Coolant and chips that fall into the central hole of a rotary table's platter drain down through the hollow alloy-steel spindle beneath it, and this part lines that way and turns with the spindle. From the platter's face, the hole is 82.55 mm across to a depth of 84 mm, where the spindle has three M3 threads on a 73 mm circle, then 66 mm across to a depth of 106 mm and 64 mm to the spindle's end at 283 mm; the first 76 mm must stay free for the plugs of fixtures, no coolant may creep in behind the lining, and the drain should be as wide as that allows. Only its own weight and the passing coolant load it, and the yearly need is 50.

Coolant runs through this lining, so it is stainless 303, turned from hollow bar.

A flange 8 mm thick and 82.3 mm across fills the hole between 76 and 84 mm and forms its floor. Three M3 screws hold it, with heads sunk 3.5 mm so that nothing stands up under a fixture's plug.

Below the flange a collar of 65.92 mm fits the 66 mm bore. It carries a 2 mm O-ring, which stops coolant from creeping down behind the sleeve. The groove's floor is 63 mm across, and this decides the drain: a bore of 59 mm leaves 2 mm of wall there.

The rest is a tube of 63.5 mm with a wall of 2.25 mm. It has 0.25 mm of room all round in the spindle, so only the collar has to fit closely. It ends flush with the spindle, and if the 0.25 mm gap were left open there, coolant that clings to the end could creep up it to the spindle's bore. So once the sleeve is screwed down, the gap's mouth, 1.25 mm wide between the chamfers of tube and spindle, is degreased and filled all round with a bead of coolant-proof sealant, flush with the ends. The bead must set before coolant runs, and must be cut through before the sleeve is drawn out again.

The part in FreeCAD (millimetres):

```python
"""Bore sleeve. Lines the platter's spindle, through which coolant and chips drain.

z runs down the spindle from the platter's underside, which lies 50.8 mm below the platter's face.
"""

import math

import FreeCAD as App
import Part
from FreeCAD import Vector

WIDE_SLIP = 0.08  # clearance of the large pilots that an O-ring seals
BREAK, LEAD_IN = 0.5, 1.5  # chamfers on cut edges, and where a seal or bearing enters
PLATTER_T = 50.8
PILOT_D = 82.55
SPINDLE_BORE = 64
PILOT_DEEP = 76
END_U = 232
THIN_W = 2.7
THIN_DEEP = 1.5
SLEEVE_BORE, SLEEVE_FLANGE, SLEEVE_SEAT, SLEEVE_CIRCLE, SLEEVE_SUNK = 59, 8, (66, 20), 73, 3.5
SLEEVE_U, LINING_D, SLEEVE_D = PILOT_DEEP - PLATTER_T, PILOT_D - 0.25, SPINDLE_BORE - 0.5
PILOT_FLOOR = SLEEVE_U + SLEEVE_FLANGE
CLEAR = {3: 3.4, 4: 4.5, 5: 5.5, 6: 6.6, 8: 9, 10: 11, 12: 13.5, 16: 17.5}
CAP_HEAD = {3: (5.5, 2.5), 4: (7, 3), 5: (8.5, 4), 6: (10, 5), 8: (13, 6), 10: (16, 8), 12: (18, 10), 16: (24, 14)}


def polar(r, angle):
    return r * math.cos(math.radians(angle)), r * math.sin(math.radians(angle))


def circle(d, count, z=0, start=0):
    return [Vector(*polar(d / 2, start + 360 * k / count), z) for k in range(count)]


SLEEVE_HOLES = circle(SLEEVE_CIRCLE, 3, SLEEVE_U, 60)


def turned(*points):
    """A profile of (radius, z), revolved about z; a third number chamfers that corner."""
    corners = [Vector(p[0], 0, p[1]) for p in points]
    outline = []
    for k, p in enumerate(points):
        if len(p) > 2:
            for neighbour in (corners[k - 1], corners[(k + 1) % len(corners)]):
                outline.append(corners[k] + (neighbour - corners[k]).normalize() * p[2])
        else:
            outline.append(corners[k])
    profile = Part.Face(Part.makePolygon(outline + outline[:1]))
    return profile.revolve(Vector(0, 0, 0), Vector(0, 0, 1), 360)


def ring(bore, outside, z0, z1):
    return turned((bore / 2, z0), (outside / 2, z0), (outside / 2, z1), (bore / 2, z1))


def o_ring_groove(d, z, width, deep):
    return ring(d - 2 * deep, d + 1, z - width / 2, z + width / 2)


def drill(places, d, depth):
    return [Part.makeCylinder(d / 2, depth, place) for place in places]


def counterbore(places, size, depth, sunk):
    head = CAP_HEAD[size][0] + (2 if size >= 10 else 1)
    return drill(places, CLEAR[size], depth) + drill(places, head, sunk)


bore, flange, seat, tube, seat_end = SLEEVE_BORE / 2, LINING_D / 2, (SLEEVE_SEAT[0] - WIDE_SLIP) / 2, SLEEVE_D / 2, PILOT_FLOOR + SLEEVE_SEAT[1]
# once the sleeve is fitted, a bead of sealant between the chamfers of tube and spindle at END_U closes the gap behind it
sleeve = turned((bore, SLEEVE_U, LEAD_IN), (flange, SLEEVE_U, BREAK), (flange, PILOT_FLOOR, LEAD_IN), (seat, PILOT_FLOOR), (seat, seat_end), (tube, seat_end + 3),
                (tube, END_U, BREAK), (bore, END_U, BREAK))
sleeve = sleeve.cut(o_ring_groove(SLEEVE_SEAT[0], PILOT_FLOOR + SLEEVE_SEAT[1] / 2, width=THIN_W, deep=THIN_DEEP))
for hole in counterbore(SLEEVE_HOLES, 3, SLEEVE_FLANGE, SLEEVE_SUNK):
    sleeve = sleeve.cut(hole)

result = sleeve
Part.show(result)
```
